The stem of a motor-driven gate valve lifts and wedges the gate, pushing or pulling with 24 kN while a turning nut puts 50 N m on it; 2,000 are needed a year. Heights count from the floor of the gate's T-slot, with the gate open: the slot is 24.5 mm wide and 10.5 high, with a 17 mm mouth up to the gate's top at 22.6. A back seat, chamfered at 45° from 24 to 21 mm diameter, begins at 31; graphite packing for a 20 mm shaft lies at 49 to 74, a gland of 20.5 mm bore reaches 111, a Tr20 × 4 left-hand nut lies at 176 to 211, and a 23 mm blind bore ends at 308.5. The gate drops 88 mm to shut, in water, oil or steam at up to 16 bar and 150 °C, and the stem must not turn.

Wet steam and sliding packing call for a hard stainless steel, so the stem is turned from 420 bar, hardened to about 30 HRC and ground on the shank. The 28 mm head has two flats 24 mm apart, which the slot's sides hold against turning.

Above the 16 mm neck, a 28 mm collar ends in a 45° cone. It meets the back seat 1 mm past full open.

Over the stroke the packing touches the stem from 49 to 162 mm, so the shank is plain from 32 to 170. The thread runs from 180 to the end at 303, which fills the nut when shut and leaves 5.5 mm under the blind bore's roof. Its crests are 19.8 mm, so they pass the packing at assembly.

The weakest section is the 15.3 mm thread relief. There 131 MPa of thrust and 71 MPa of torsion combine to 180 MPa, well below yield.

CAD program (CadQuery, mm):

```python
"""Stem. The thread's crests clear the packing, and a cone leads it onto the ground shank."""

from math import radians, tan
import cadquery as cq

STEM_D = 20
STEM_L = 303
LEAD = 4
PLAIN_TO = 170
THREAD_FROM = 180
HEAD_D, HEAD_H, HEAD_FLATS, STEM_NECK = 28, 10, 24, 16
CREST_D = 19.8
ROOT_D = 15.5
RELIEF_D = 15.3
ROOT_W = 1.45
FLANK = 15


def thread_groove(body, root, crest, width, flank, lead, first, turns, left=False):
    """Cuts a helical groove about Z that begins on +X at the height first."""
    mouth = width / 2 + abs(crest - root) * tan(radians(flank))
    helix = cq.Wire.makeHelix(lead, lead, root, lefthand=left)
    one_turn = (
        cq.Workplane("XZ")
        .polyline([(crest, mouth), (root, width / 2), (root, -width / 2), (crest, -mouth)])
        .close()
        .sweep(helix, isFrenet=True)
    )
    for k in range(turns):
        body = body.cut(one_turn.translate((0, 0, first + k * lead)))
    return body


STEM_HEAD = [(HEAD_D / 2 - 1, 0), (HEAD_D / 2, 1), (HEAD_D / 2, HEAD_H), (STEM_NECK / 2, HEAD_H), (STEM_NECK / 2, 23), (HEAD_D / 2, 23)]
STEM_SHANK = [(HEAD_D / 2, 28), (STEM_D / 2, 32), (STEM_D / 2, PLAIN_TO), (RELIEF_D / 2, PLAIN_TO + 4)]
STEM_SCREW = [(CREST_D / 2, THREAD_FROM), (CREST_D / 2, STEM_L - 2.5), (CREST_D / 2 - 2.5, STEM_L)]

stem = (
    cq.Workplane("XZ")
    .polyline([*STEM_HEAD, *STEM_SHANK, (RELIEF_D / 2, THREAD_FROM), *STEM_SCREW, (0, STEM_L), (0, 0)])
    .close()
    .revolve(360, (0, 0), (0, 1))
    .rotate((0, 0, 0), (0, 0, 1), 30)
)
stem = thread_groove(stem, ROOT_D / 2, STEM_D / 2 + 0.3, ROOT_W, FLANK, LEAD, THREAD_FROM - 2, 32, left=True)

flats = cq.Workplane("XY").rarray(1, HEAD_FLATS + 10, 1, 2).rect(HEAD_D, 10).extrude(HEAD_H)
stem = stem.cut(flats)

result = stem
```
